The rotor of a small servo motor needs an end plate on each end of its magnet pack. The plates stop the magnets from moving along the shaft and give a place for balancing putty. Two go in each motor, so 40,000 a year.

Take the pack's end face as datum. The shaft seat is 16.03 mm in diameter. At the front end, a shaft collar 19 mm across starts 5 mm from the datum, and the plate should rest against it. The laminated core is 28 mm across; the magnets stand on it, reaching to 34 mm, with neighbours of opposite polarity. A 0.15 mm band covers them. The stator's bore is 35.2 mm.

Speed is up to 6,000 rpm, at around 110 °C. The plate must not bridge the magnets magnetically, and it must stay put without a key.

Steel across the ends of the magnets would short their flux, so the plate is bronze. Pressed and sintered powder suits 40,000 a year: collar, flange and holes come from one stroke, and only the bore is sized afterwards.

The flange is 33 mm across and 2 mm thick. It covers most of the magnets' height and stays inside the band. A 2 mm flange alone would grip the shaft poorly, so a 19 mm collar lengthens the bore to 5 mm. That also fills the distance to the shaft's own collar. The 16 mm bore is a press fit, 0.03 mm tight.

Six 2.5 mm holes on a 26 mm circle anchor the putty. The open space round the collar, 3 mm deep, gives it room to stand proud without touching the stator.

The model, in FreeCAD:

```python
"""Balance plate. Its holes take the balancing putty."""

import FreeCAD as App
import Part
from FreeCAD import Vector

CORE_SEAT_D = 16
BALANCE_D, BALANCE_T, BALANCE_L, BALANCE_PCD, BALANCE_HOLES, BALANCE_HOLE_D = 33, 2, 5, 26, 6, 2.5
COLLAR_D = 19

plate = Part.makeCylinder(BALANCE_D / 2, BALANCE_T)
plate = plate.fuse(Part.makeCylinder(COLLAR_D / 2, BALANCE_L)).removeSplitter()

cuts = [Part.makeCylinder(CORE_SEAT_D / 2, BALANCE_L + 2, Vector(0, 0, -1))]
for i in range(BALANCE_HOLES):
    hole = Part.makeCylinder(BALANCE_HOLE_D / 2, BALANCE_T + 2, Vector(BALANCE_PCD / 2, 0, -1))
    cuts.append(hole.rotated(Vector(0, 0, 0), Vector(0, 0, 1), i * 360 / BALANCE_HOLES))

result = plate.cut(cuts).removeSplitter()
Part.show(result)
```
